This part is the two cheeks and the brow round a toy rover's camera head, which tilts by hand. Datum: x from the middle, y rearward, z from the floor, in mm.

The head is a drum 27 wide and 25 in radius about y −42.5, z 38.5, with 6 mm trunnions out to x ±17.2. Cradles hold the trunnions' lower halves. Beside the drum each has a rubber ring, to be squeezed from 1.5 to 1.2. The head swings from 20° down to 17° up, where a lamp pod 24 above the pivot needs a stop.

Hull posts with 2.2 screws from below end at z 38.5, at (±21, −52.5). Wings stand at x ±15.6 (y 0), opening 1.3° a side forward. Behind, the spine begins on a 40.1 radius about (0, −83), below z 67 slanting back to y −34 at z 55. The hull's front rim is at z 24.9. A finger may push the lens with 20 N. Indoors; 100,000 a year.

With a trunnion on each side, the head can't be threaded into closed holes. I split the bearings at the trunnions' axis: the head drops into the cradles, and this part closes over it with 6.2 mm half bores.

The cheeks' inner faces stand at x ±14.7 at the axis. That leaves 1.2 mm beside the drum, the wanted squeeze on the rings. The cheeks are about 2 mm thick there. The brow's edge at y −48.5 is where the head stops at 17° up. A bowed chin, z 25 to 30, ties the cheeks together in front.

Two feet at z 38.5 carry bosses 7 mm high for the screws, each ribbed to its cheek.

It is an ABS injection moulding without slides. The core passes up between the cheeks through the camera's window and meets the cavity on faces that lean 4°, so the steel closes without rubbing.

The part in CadQuery (millimetres):

```python
"""Nose."""

import math
import cadquery as cq

THIN = 1.6
RIB = 1.2
FINE, SHUT_OFF = 0.6, 4  # degrees; the last where the mould's halves shut on each other
PLAY, SEAM, LEAD_IN = 0.2, 0.1, 0.3
FAR = 120  # reach of cutting bodies
SMALL_PILOT = 1.75
SMALL_BOSS = 4.4
WING_Z = 63.5
WING_FRONT_Y = -32.5
SKIRT_Z = 25
NOSE_ARCS = [(60, 20), (24, 68)]
SWEEP = 1.3
SPINE_W = 15.5
RIM_LIFT = 6
LEDGE_LIFT = 4.9
DECK_LIFT = 3.5
RIM_W = 1
SPINE_RISE = 2.5  # the dihedral lifts the side line by this at the spine
DECK_Z = WING_Z + SPINE_RISE + DECK_LIFT
SEAM_Y, SEAM_R, SEAM_SLANT = -43, 40, [(-46.8, 67), (-34, 55)]
LUG_W = 7
BROW_Y, BROW_R, CHIN_Y, CHIN_Z, CHIN_BULGE, NOSE_INNER = -48.5, 5, -70, 30, 2.4, 14.7
NOSE_STEP_Y, NOSE_SCREW, NOSE_BOSS_H = -57.5, (21, -52.5), 7
PIVOT = (-42.5, 38.5)
TRUNNION_D = 6


def lean(height, angle):
    return height * math.tan(math.radians(angle))


def post(at, root_z, tip_z, tip_d, angle=FINE):
    """A round boss or core pin that narrows from its root to its tip."""
    height = tip_z - root_z
    cone = cq.Solid.makeCone(tip_d / 2 + lean(height, angle), tip_d / 2, height, cq.Vector(*at, root_z))
    return cq.Workplane(obj=cone)


def pilot(at, mouth_z, end_z, d, angle=FINE):
    """A cored hole of this size at its mouth, which has a lead-in."""
    hole = post(at, mouth_z, end_z, d - 2 * lean(end_z - mouth_z, angle), angle)
    return hole.union(post(at, mouth_z, mouth_z + LEAD_IN, d - 2 * lean(LEAD_IN, 2 * angle), 45))


def across(points, half=FAR):
    """A side outline of (y, z) points, drawn out across the rover."""
    return cq.Workplane("YZ", origin=(-half, 0, 0)).polyline(points).close().extrude(2 * half)


def slab(half, z, angle, sweep=0):
    """All between two side planes, each this far from the middle at y = 0 and height z; they close upward by angle and rearward by sweep."""
    ends = [
        [
            cq.Vector(side * (half - lean(y, sweep) - lean(h - z, angle)), y, h)
            for side, h in ((-1, 0), (1, 0), (1, 80), (-1, 80))
        ]
        for y in (-FAR, FAR)
    ]
    return cq.Workplane(obj=cq.Solid.makeLoft([cq.Wire.makePolygon(end, close=True) for end in ends], True))


def under_profile(lift):
    """All that lies under the wings' side line, raised by lift, ahead of y = 0."""
    y, z, turn = WING_FRONT_Y + 0.5, WING_Z + SPINE_RISE + lift, 0
    outline = cq.Workplane("YZ", origin=(-FAR, 0, 0)).lineTo(0, z).lineTo(y, z)
    for radius, angle in NOSE_ARCS:
        r = radius + lift
        centre_y, centre_z = y + r * math.sin(turn), z - r * math.cos(turn)
        middle = turn + math.radians(angle) / 2
        turn += math.radians(angle)
        y, z = centre_y - r * math.sin(turn), centre_z + r * math.cos(turn)
        outline = outline.threePointArc(
            (centre_y - r * math.sin(middle), centre_z + r * math.cos(middle)), (y, z)
        )
    return outline.lineTo(y - z / math.tan(turn), 0).close().extrude(2 * FAR)


def ledge_cut():
    return slab(SPINE_W - RIM_W, DECK_Z, -FINE, SWEEP).cut(under_profile(LEDGE_LIFT))


def cheek_side():
    """All ahead of the rear edges of the nose's cheeks."""
    (y0, z0), (y1, z1) = SEAM_SLANT
    return across([(-FAR, 0), (y1 + lean(z1, SHUT_OFF), 0), (y1, z1), (y0, z0), (-FAR, z0)], 2 * SPINE_W)


def nose_side():
    """All ahead of the seam between nose and spine."""
    return cq.Workplane().center(0, SEAM_Y - SEAM_R).circle(SEAM_R).extrude(FAR).union(cheek_side())


def lug(wall_x, at, z):
    """A flat lug from a side wall out round a screw."""
    tip = at[0] + math.copysign(LUG_W / 2, at[0])
    return (
        cq.Workplane(origin=((wall_x + tip) / 2, at[1], z))
        .box(abs(tip - wall_x), LUG_W, THIN, centered=(True, True, False))
        .edges("|Z and >X" if tip > 0 else "|Z and <X")
        .fillet(2)
    )


def beside_chin(way):
    """All behind (way 1) or ahead of (way -1) the plane that leans back from the chin's inner edge, where the cheeks' draft turns."""
    return across([
        (CHIN_Y - lean(CHIN_Z, SHUT_OFF), 0),
        (way * FAR, 0),
        (way * FAR, FAR),
        (CHIN_Y + lean(FAR - CHIN_Z, SHUT_OFF), FAR),
    ])


def nose_room():
    """The room of the camera head, open below and behind."""
    window = (
        cq.Workplane(origin=(0, (BROW_Y - FAR) / 2, 0))
        .box(2 * (NOSE_INNER + 0.3), BROW_Y + FAR, FAR, centered=(True, True, False))
        .edges("|Z")
        .fillet(BROW_R)
    )
    return (
        slab(NOSE_INNER, PIVOT[1], FINE)
        .intersect(beside_chin(1))
        .intersect(under_profile(DECK_LIFT - THIN).union(window))
    )


def under_nose():
    return across([
        (-FAR, 0),
        (FAR, 0),
        (FAR, PIVOT[1]),
        (NOSE_STEP_Y + 0.5, PIVOT[1]),
        (NOSE_STEP_Y - 0.5, SKIRT_Z),
        (-FAR, SKIRT_Z),
    ])


brow_y = BROW_Y - BROW_R - 1
deck_cut = (
    slab(NOSE_INNER - 0.2, DECK_Z, -FINE)
    .cut(under_profile(DECK_LIFT))
    .cut(across([(-FAR, 0), (brow_y, 0), (brow_y, FAR), (-FAR, FAR)]))
)
nose = (
    slab(SPINE_W, DECK_Z, FINE, SWEEP)
    .intersect(under_profile(RIM_LIFT))
    .intersect(nose_side())
    .cut(ledge_cut())
    .cut(deck_cut)
    .cut(slab(NOSE_INNER + 0.2, CHIN_Z, -FINE).intersect(beside_chin(-1)))
    .cut(nose_room())
    .cut(under_nose())
)

# chin: a bowed lip between the cheeks
front = nose.val().BoundingBox().ymin + LEAD_IN
half = SPINE_W + lean(-CHIN_Y, SWEEP) - LEAD_IN
lip = (
    cq.Workplane(origin=(0, 0, SKIRT_Z))
    .moveTo(half, front)
    .threePointArc((0, front - CHIN_BULGE), (-half, front))
    .lineTo(-half, CHIN_Y - SEAM)
    .lineTo(half, CHIN_Y - SEAM)
    .close()
    .extrude(CHIN_Z - SKIRT_Z)
    .intersect(across([
        (-FAR, SKIRT_Z),
        (front - CHIN_BULGE, SKIRT_Z + 1),
        (CHIN_Y - 1.5, CHIN_Z),
        (CHIN_Y, CHIN_Z),
        (CHIN_Y - lean(CHIN_Z - SKIRT_Z, 3) - SEAM, SKIRT_Z),
    ]))
)
nose = nose.union(lip).cut(
    across([(front + 2, SKIRT_Z), (CHIN_Y - 1.8, SKIRT_Z), (CHIN_Y - 2, CHIN_Z - 2.4)], NOSE_INNER - 1)
)

# upper halves of the head's bearings, and feet for the hull's screws
for side in (-1, 1):
    x, y = side * NOSE_SCREW[0], NOSE_SCREW[1]
    wall_x = side * (NOSE_INNER + 1)
    rib = (
        cq.Workplane(origin=((wall_x + x) / 2, y, PIVOT[1]))
        .rect(abs(x - wall_x), RIB)
        .extrude(NOSE_BOSS_H - 1, taper=FINE)
    )
    nose = (
        nose.union(lug(wall_x, (x, y), PIVOT[1]))
        .union(post((x, y), PIVOT[1], PIVOT[1] + NOSE_BOSS_H, SMALL_BOSS))
        .union(rib)
        .cut(pilot((x, y), PIVOT[1], PIVOT[1] + NOSE_BOSS_H - 1, SMALL_PILOT))
    )
trunnion = cq.Solid.makeCylinder((TRUNNION_D + PLAY) / 2, 2 * FAR, cq.Vector(-FAR, *PIVOT), cq.Vector(1, 0, 0))
nose = nose.cut(cq.Workplane(obj=trunnion))

result = nose
```
